This part bolts a spring strut up against a car's spring tower, a flat sheet with a 60 mm hole, by three M10 studs on a 104 mm circle, pressed in from below (knurl 10.9 mm across, head 16.5 x 3 mm). Centred on the same axis, a spring seat 86 mm across offers a 54 mm recess, 5.5 mm deep, above a 47 mm pocket in which a 44 mm washer moves; rubber cushions, 39 mm across, bear on both faces, each with a collar 24 mm across and 4 mm long. The strut pushes up with 18 kN and the rod pulls down through the upper cushion with 8.4 kN, in a wet space 140 mm across, where weight counts; 20,000 a year.

The upward push goes almost straight through into the tower. It is the rod's pull that bends the plate between its studs. At 10 mm thick, a section across the middle sees 2,800 N x 52 mm − 4,200 N x 10 mm = 103,600 N·mm on 1,667 mm³, or 62 MPa. 6061-T6 carries that easily at a third of steel's weight. It is turned from billet, drilled and anodised.

The diameter is 124 mm, enough to surround the stud heads. The 24 mm bore takes both cushion collars with 2 mm between them.

Underneath, a ring 5 mm high and 54.06 mm across presses into the seat's recess, so seat and plate stay one unit before fitting. Its 47 mm bore matches the pocket and lets the washer move.

Stud holes are 10.5 mm, for the knurl to bite. Seats 17 mm across and 2 mm deep sink the heads, which clear the spring seat by 0.75 mm.

CAD program (FreeCAD, mm):

```python
"""Top plate."""

import math

import FreeCAD as App
import Part
from FreeCAD import Vector

EDGE = 0.5  # chamfer on turned edges
PRESS = 0.06
PLATE_D, PLATE_T = 124, 10
PLATE_BORE, BOSS_D, BOSS_H = 24, 54, 5  # the upper seat is pressed onto this ring
POCKET_D = 47
STUDS = 3
STUD_PCD = 104
STUD_HOLE = 10.5
STUD_SEAT_D = 17
STUD_SINK = 2


def ring(d, bore, height, z=0):
    base = Vector(0, 0, z)
    outer = Part.makeCylinder(d / 2, height, base)
    return outer.cut(Part.makeCylinder(bore / 2, height, base))


def circles(shape):
    return [e for e in shape.Edges if isinstance(e.Curve, Part.Circle)]


plate = ring(PLATE_D, PLATE_BORE, PLATE_T)
plate = plate.makeChamfer(EDGE, circles(plate))

boss = ring(BOSS_D + PRESS, POCKET_D, BOSS_H, -BOSS_H)
bottom = [e for e in circles(boss) if e.Curve.Center.z < -BOSS_H / 2]
boss = boss.makeChamfer(EDGE, bottom)

studs = []
for i in range(STUDS):
    a = 2 * math.pi * i / STUDS
    studs.append(Vector(STUD_PCD / 2 * math.cos(a), STUD_PCD / 2 * math.sin(a), 0))
holes = [Part.makeCylinder(STUD_HOLE / 2, PLATE_T, p) for p in studs]
seats = [Part.makeCylinder(STUD_SEAT_D / 2, STUD_SINK, p) for p in studs]

result = plate.fuse(boss)
for tool in holes + seats:
    result = result.cut(tool)
result = result.removeSplitter()
Part.show(result)
```
